The top half of a toy drone's remote carries no electronics but surrounds every control. Take the joint with the lower half, a two-grip outline of 103 x 66 mm, as z = 0, and the point midway between the sticks as origin. Sticks pivot at (±26, 0, 6.4) and tilt 23° each way. Their caps have a ball-shaped skirt of 12.4 mm radius, a 6.4 mm neck, and a 15 mm head that starts 15.6 mm above the pivot. Oblong buttons, 11 x 5.4 mm, stand at (±25, -23) with tops at z = 15.6; a lamp shines up at (14, -24). Shoulder buttons, 15.5 x 5.2 mm, sit at (±32, 19.8), z = 3, turned 27° outward. Four 2 mm screws rise to z = 3 at (±38, -31) and (±11, 16.3), through sockets 4.5 mm wide and 1.5 mm deep. It must survive 1 m drops. 200,000 a year.

The sticks set the height. I raise a flat deck round them to z = 17, with openings 18 mm across. The edge of the 1.5 mm wall then clears the caps' skirts by 0.4 mm, and at 23° of tilt on one axis the heads still pass about 1.1 mm above the deck. In a corner they don't: 23° on both axes makes a tilt of 32°, which would put the head's edge 1 mm into the deck. It lands there at 28°, with about 20° on each axis, so I ask the remote's programmer to take 19° as full stick: both axes then make 27°, and the head's edge passes 0.3 mm above the deck. Each opening is sunk 0.8 mm and flares to 22.6 mm.

The part is injection moulded in ABS. The oblong buttons get 0.35 mm of play all round. The shoulder buttons' openings are notches in the lower edge, so the core forms them without slides; their sides lean 3° where the mould shuts. The lower half closes them.

Four bosses with 1.6 mm pilot holes run down from the skin and end 1.5 mm below the joint. There they enter the sockets and line up the halves, and the screws get 4.5 mm of thread.

The gate sits on the free end of a slim post inside, so its mark doesn't show. The post's root starts at z = 15.95. From the middle of the deck's wall, 0.3 mm higher, it would come through the deck's sloping edge as a sliver 0.7 mm wide and 0.04 mm high.

The part in build123d (millimetres):

```python
"""Remote face. Here z = 0 is the remote's underside, and the joint with the lower half lies at z = 17."""

import functools
import math
from build123d import *

DRAFT = 0.75
SHUT_OFF = 3  # the lean of an opening's edges where the mould's halves shut on each other
GRIP = [(0, 22.5), (12, 22.5), (23, 22.2), (31, 20.2), (38.5, 15.2), (44, 7.5), (48.3, -3), (50.8, -14), (51.3, -23), (49.3, -31.5),
        (44, -38.5), (37, -42.3), (30, -43.2), (24, -41.2), (19, -37), (14, -33.4), (7, -32), (0, -31.8)]  # right half of the seam
GRIP_WALL = 1.5
SEAM_Z = 17
STICK_X, DECK_R, DECK_FOOT_R, DECK_FOOT_Z, DECK_TOP = 26, 15.3, 17, 32.5, 34  # the raised deck round the sticks
DECK_ROUND = 1.2
FACET_X, FACET_R, FACET_Y, FACET_Z, FACET_SLOPE = 14, 16, -31.7, 19, 27  # the bevel between the grips: its arch, the arch's crown at that height, and its lean
WELL_R, WELL_RIM_R, WELL_DEPTH = 9, 11.3, 0.8
KEY_X = 25
KEY_Y = -23
KEY_L = 11
KEY_W = 5.4
KEY_Z = 27
KEY_PLAY = 0.35
LAMP_AT, LAMP_HOLE = (14, -24), 1.5
SHOULDER_AT = (32, 19.8)
SHOULDER_ANGLE = 27
SHOULDER_L = 15.5
SHOULDER_H = 5.2
TX_Z, TX_T = 15.3, 1.6  # transmitter board
TX_TOP = TX_Z + TX_T
SHOULDER_Z = TX_TOP + 3.1
TOWERS = [(-38, -31), (38, -31), (-11, 16.3), (11, 16.3)]
FEED_AT, FEED_D = (0, 15), 2.4  # the post inside the upper half on whose free end it is gated
GRIP_PILOT_D = 1.6
GRIP_BOSS_D = 4.2
tan = lambda degrees: math.tan(math.radians(degrees))


def outline(points):
    """A polygon through points (x, y) or (x, y, corner radius)."""
    at, corners = [Vector(p[:2]) for p in points], []
    for k, (_, _, *radius) in enumerate(points):
        back, ahead = (at[k - 1] - at[k]).normalized(), (at[(k + 1) % len(at)] - at[k]).normalized()
        r, half = sum(radius), math.radians(back.get_angle(ahead)) / 2
        reach, depth = r / math.tan(half), r / math.sin(half) - r
        corners.append([at[k] + back * reach, at[k] + (back + ahead).normalized() * depth, at[k] + ahead * reach] if r else [at[k]])
    with BuildSketch() as sketch:
        with BuildLine():
            for before, corner in zip(corners[-1:] + corners, corners):
                Line(before[-1], corner[0])
                if len(corner) == 3:
                    ThreePointArc(*corner)
        make_face()
    return sketch.face()


def both_sides(half):
    """The points of a plan's right half, followed by those of its left half."""
    return [*half, *[(-x, *rest) for x, *rest in reversed(half) if x]]


def oval(width, length):
    """A round-ended plan along y."""
    with BuildSketch() as sketch:
        SlotOverall(length, width, rotation=90)
    return sketch.face()


def rectangle(x0, x1, y0, y1, r=0):
    return outline([(x0, y0, r), (x1, y0, r), (x1, y1, r), (x0, y1, r)])


def inset(face, by):
    return Face(face.outer_wire().offset_2d(-by, kind=Kind.INTERSECTION)) if by else face


def prism(face, z0, z1, draft=0):
    """A plan drawn from z0 to z1; with draft it narrows toward z1."""
    face = face if (face.normal_at().Z > 0) == (z1 > z0) else -face
    with BuildPart() as part:
        extrude(Pos(Z=z0) * face, abs(z1 - z0), taper=draft)
    return part.part


def turned(points, arc=360):
    """A section of points (r, z) or (r, z, corner radius), revolved about z."""
    with BuildPart() as part:
        revolve(Plane.XZ * outline(points), Axis.Z, arc)
    return part.part


def post(d, z0, z1, draft=DRAFT):
    """A round boss, peg or core pin, d across at z0, narrowing toward z1."""
    return turned([(0, z0), (d / 2, z0), (d / 2 - abs(z1 - z0) * tan(draft), z1), (0, z1)])


def pilot(d, z0, z1):
    """A cored hole that opens at z0 with a lead-in."""
    lead = math.copysign(0.25, z1 - z0)
    return turned([(0, z0), (d / 2 + 0.2, z0), (d / 2, z0 + lead), (d / 2 - abs(z1 - z0) * tan(0.6), z1), (0, z1)])


def grip_points(by=0):
    """Points all round the remote's seam, by inside it."""
    seam = [Vector(p) for p in both_sides(GRIP)]
    ways = [(seam[(k + 1) % len(seam)] - seam[k - 1]).normalized() for k in range(len(seam))]
    return [p + Vector(way.Y, -way.X) * by for p, way in zip(seam, ways)]


def grip_section(points, z):
    with BuildSketch() as section:
        with BuildLine():
            Spline(*points, periodic=True)
        make_face()
    return Pos(Z=z) * section.face()


def deck_plan(r):
    return oval(2 * r, 2 * (STICK_X + r)).rotate(Axis.Z, 90)


def face_body(by=0):
    """The remote's upper half, by under its skin: it swells from the seam to the raised deck."""
    seam, last, sections = grip_points(by), math.radians(76), []
    spine = [Vector(max(-STICK_X, min(STICK_X, p.X * 0.85)), 0) for p in seam]
    ways = [Vector(p.X - s.X if abs(s.X) == STICK_X else 0, p.Y).normalized() for p, s in zip(seam, spine)]
    foot = [s + way * (DECK_FOOT_R + 0.6 - by * 0.45) for s, way in zip(spine, ways)]
    for k in range(9):
        turn = last * k / 8
        inward = 0.95 * (1 - math.cos(turn)) / (1 - math.cos(last)) + 0.05 * k / 8
        sections.append(grip_section([p + (q - p) * inward for p, q in zip(seam, foot)], SEAM_Z + (DECK_FOOT_Z - by - SEAM_Z) * math.sin(turn) / math.sin(last)))
    with BuildPart() as deck:
        add(prism(deck_plan(DECK_FOOT_R - by * 0.45), DECK_FOOT_Z - by, DECK_TOP - by, math.degrees(math.atan2(DECK_FOOT_R - DECK_R, DECK_TOP - DECK_FOOT_Z))))
        fillet(deck.faces().sort_by(Axis.Z)[-1].edges(), DECK_ROUND)
    with BuildPart() as body:
        loft(sections)
        add(deck.part)
        add(facet(by), mode=Mode.SUBTRACT)
    return body.part


def facet(by):
    """What the bevel between the grips takes away: an arch that widens upward."""
    grown = (DECK_TOP - FACET_Z) * tan(FACET_SLOPE) + by / math.cos(math.radians(FACET_SLOPE))
    arch = outline(both_sides([(FACET_X, FACET_Y, FACET_R), (FACET_X + 30, FACET_Y - 40)]))
    return prism(inset(arch, -grown), DECK_TOP, SEAM_Z - 1, FACET_SLOPE)


STICKS = [(-STICK_X, 0), (STICK_X, 0)]
KEYS = [(-KEY_X, KEY_Y), (KEY_X, KEY_Y)]
SPIGOT_Z = SEAM_Z - 1.5


def key_plan(by=0):
    return oval(KEY_W - 2 * by, KEY_L - 2 * by).rotate(Axis.Z, 90)


def shoulder_notch(side):
    """The opening for a shoulder button, in the upper half's edge."""
    half = SHOULDER_L / 2 + KEY_PLAY + 0.2
    notch = prism(rectangle(-half, half, -6, 4), SEAM_Z - 1, SHOULDER_Z + SHOULDER_H / 2 + KEY_PLAY, SHUT_OFF)
    return notch.moved(Location((side * SHOULDER_AT[0], SHOULDER_AT[1], 0), (0, 0, -side * SHOULDER_ANGLE)))


def face_openings():
    """Stick wells, key holes and the lamp's hole."""
    well = turned([(0, DECK_TOP - 4), (WELL_R, DECK_TOP - 4), (WELL_R, DECK_TOP - WELL_DEPTH), (WELL_RIM_R, DECK_TOP), (WELL_RIM_R, DECK_TOP + 1), (0, DECK_TOP + 1)])
    key = prism(key_plan(-KEY_PLAY), KEY_Z - 3, DECK_TOP + 1)
    lamp = post(LAMP_HOLE, KEY_Z - 3, DECK_TOP + 1, 0)
    return [*[Pos(p) * well for p in STICKS], *[Pos(p) * key for p in KEYS], Pos(LAMP_AT) * lamp]


@functools.cache
def make_remote_face():
    with BuildPart() as face:
        add(face_body())
        with BuildPart(mode=Mode.SUBTRACT):
            add(face_body(GRIP_WALL))
            with Locations(*TOWERS):
                add(post(GRIP_BOSS_D + 0.5, DECK_TOP, SPIGOT_Z), mode=Mode.SUBTRACT)
        with Locations(*TOWERS):  # the bosses' ends stand in the lower half's towers
            add(post(GRIP_BOSS_D + 0.5, DECK_TOP, SPIGOT_Z).intersect(Pos(Z=SPIGOT_Z) * Solid.make_cylinder(GRIP_BOSS_D, SEAM_Z - SPIGOT_Z)))
            add(pilot(GRIP_PILOT_D, SPIGOT_Z, SPIGOT_Z + 11), mode=Mode.SUBTRACT)
        add(Pos(FEED_AT) * post(FEED_D, DECK_TOP - GRIP_WALL / 2 - 0.3, SPIGOT_Z))  # its root stays under the deck's sloping edge
        add([*face_openings(), shoulder_notch(-1), shoulder_notch(1)], mode=Mode.SUBTRACT)
    return face.part


result = make_remote_face()
```
